- Function: the end jaws of a phone holder on a hand controller. One is fixed; the other slides out by 30 mm.
- Datum: back of the holder plate, z = 0, and the middle of its 75 mm side. The plate is 9.5 mm thick, and each jaw stands against one end of it.
- The sliding jaw hangs on two 3 mm rods with M3 ends, 14.5 mm either side of the middle, at z 3.5; 5.4 mm of each rod enters the jaw. The fixed jaw is held at the same two places by M3 screws that reach 5.7 mm in.
- Springs pull with 28 N in all when open.
- A rubber pad, 72 mm long, is glued to the inner face from z 9.8 to 17.5. Its lip stands free above that, to z 21.
- Hands pull on it, so no sharp edges. Outdoor use.
- 2,000 per year; the same piece should do both jobs.

The jaw has the same section all along, so I have a profile extruded in 6063 and saw it to length. Only two tapped holes remain to be made, and because fixed and sliding jaws use the same two places, one part does both jobs.

The inner face is flat from z −1 to 17.5. Its lower part rests against the plate's end, and its upper part backs the 7.7 mm of the pad that are glued; the pad's lip stands 3.5 mm above the jaw. The outside is 15 mm deep, with a 5 mm radius below and a 9 mm one above where the fingers pull.

At 78 mm, the jaw is 1.5 mm longer than the plate at each end and supports all of the 72 mm pad.

The M3 threads are 7.5 mm deep, enough for both the rods and the screws without bottoming. Each rod carries only 14 N, so the thread is chosen for the rods and not for strength. After tapping, the jaw is tumbled to take off the saw's edges.

CAD program (CadQuery, mm):

```python
"""Holder jaw. x points outward from the plate's end, y is the height, with the plate's back (the brief's z = 0) at y = 2, and z runs along the jaw from its middle."""

import cadquery as cq

PITCH = {2.5: 0.45, 3: 0.5, 4: 0.7, 5: 0.8, 6: 1}
HOLDER = (154, 75, 9.5)
HOLDER_FROM = 16
HOLDER_UNDER = 2
JAW_RODS = (39, 68)
JAW_ROD_Z = 5.5
JAW_W = 16


def tapped(at, size, length):
    """A tapped hole, drilled three pitches deeper than its thread."""
    step = PITCH[size]
    d, depth = size - step, length + 3 * step
    return (
        cq.Workplane("XY", origin=at)
        .polyline([
            (-0.5, 0),
            (-0.5, size / 2),
            (length, size / 2),
            (length, d / 2),
            (depth, d / 2),
            (depth + 0.3 * d, 0),
        ])
        .close()
        .revolve(360, (0, 0, 0), (1, 0, 0))
    )


HOLDER_FACE = HOLDER_UNDER + HOLDER[2]
JAW_LENGTH, JAW_HIGH = HOLDER[1] + 3, HOLDER_FACE + 8

part = (
    cq.Workplane("XY")
    .moveTo(0, HOLDER_UNDER - 1)
    .lineTo(JAW_W - 6, HOLDER_UNDER - 1)
    .tangentArcPoint((JAW_W - 1, HOLDER_UNDER + 4), relative=False)
    .lineTo(JAW_W - 1, JAW_HIGH - 9)
    .tangentArcPoint((JAW_W - 10, JAW_HIGH), relative=False)
    .lineTo(0, JAW_HIGH)
    .close()
    .extrude(JAW_LENGTH / 2, both=True)
)

for y in JAW_RODS:
    part = part.cut(tapped((0, JAW_ROD_Z, y - HOLDER_FROM - HOLDER[1] / 2), 3, 7.5))

result = part
```
